Bundles of thin air tubes hang down between the pumps of a chemical console. Posts on two rails along the back wall hold them in their lanes.

- Datum: the rail's front face. The rail is polypropylene, 25 thick, with an M12 thread right through it for each post.
- The bundle hangs upright, up to 14 across, its axis 110 in front of the datum. A cable tie up to 3.6 wide holds it.
- The pumps' mounting plates leave a gap 32 wide, with the thread in its middle.
- Some posts are fitted after the pumps and must come out again for service.
- Sideways pull of the bundle: up to 5 N.
- Acid fumes.
- Eight in each console, 160 a year.

The post has to come out for service, so it screws into the rail. It is turned from 20 mm polypropylene rod, which leaves 6 mm on each side in the 32 gap. The M12 stud is 24 long, 1 short of the rail's thickness, and the shoulder seats on the rail's face. A 3 mm relief behind the thread lets it seat fully.

The body is 103 long. With half the bundle's 14 mm, that puts the tubes' axis at 110. A 4 mm eye is drilled across the post, 5 from the tip. The tie goes through it and round the bundle, and pulls the tubes against the end face. The post is screwed home, then turned back by up to half a turn until the eye lies level.

The relief is the weakest place: 5 N at 110 bends its 9.6 mm core with about 6.3 MPa, which polypropylene takes. Both ends are chamfered by 1.

The part in build123d (millimetres):

```python
"""Tie post. A cable tie passes through the eye, and holds the bundle against the tip."""

from build123d import *

M12 = (12, 1.75)
WALL = 12
CON_D = 254
CON_IN = CON_D - WALL  # inner face of the back
LANE_Y = 112
RAIL_T = 20  # the rail stands out so far from the back; its other 5 are let into it
TIE_D, TIE_L, TIE_EYE, TIE_STUD, TIE_RELIEF = 20, CON_IN - RAIL_T - LANE_Y - 7, 4, 24, 3
TIE_EYE_Z = TIE_L - 5
UP, DOWN = (Align.CENTER, Align.CENTER, Align.MIN), (Align.CENTER, Align.CENTER, Align.MAX)


def right(y, z, x):
    return Plane((x, y, z), (0, 1, 0), (1, 0, 0)).location


def top_edges(part):
    return part.faces().sort_by(Axis.Z)[-1].outer_wire().edges()


def drill(face, places, d, depth=WALL):
    with Locations(*[face * Pos(*place) for place in places]):
        Cylinder(d / 2, depth, align=DOWN, mode=Mode.SUBTRACT)


def turned(outline, at=Location(), mode=Mode.ADD):
    """A closed outline of (diameter, z), revolved about the z axis of at."""
    with BuildSketch(at * Plane.XZ.location) as section:
        with BuildLine():
            Polyline(*[(d / 2, z) for d, z in outline], close=True)
        make_face()
    revolve(section.sketch, Axis(at), mode=mode)


def barrel(d, z0, z1, at=Location(), mode=Mode.ADD):
    with Locations(at * Pos(0, 0, z0)):
        Cylinder(d / 2, z1 - z0, align=UP, mode=mode)


def groove(d0, d1, z, width, at=Location()):
    turned([(d0, z - width / 2), (d1, z - width / 2), (d1, z + width / 2), (d0, z + width / 2)], at, Mode.SUBTRACT)


def relief(thread, z0, z1):
    """The undercut in which an outside thread ends."""
    groove(round(thread[0] - 1.4 * thread[1], 1), thread[0] + 1, (z0 + z1) / 2, z1 - z0)


with BuildPart() as part:
    barrel(M12[0], -TIE_STUD, 0)
    barrel(TIE_D, 0, TIE_L)
    chamfer(part.edges().group_by(Axis.Z)[0] + top_edges(part), 1)
    relief(M12, -TIE_RELIEF, 0)
    drill(right(0, TIE_EYE_Z, TIE_D / 2), [(0, 0)], TIE_EYE, TIE_D)

result = part.part
```
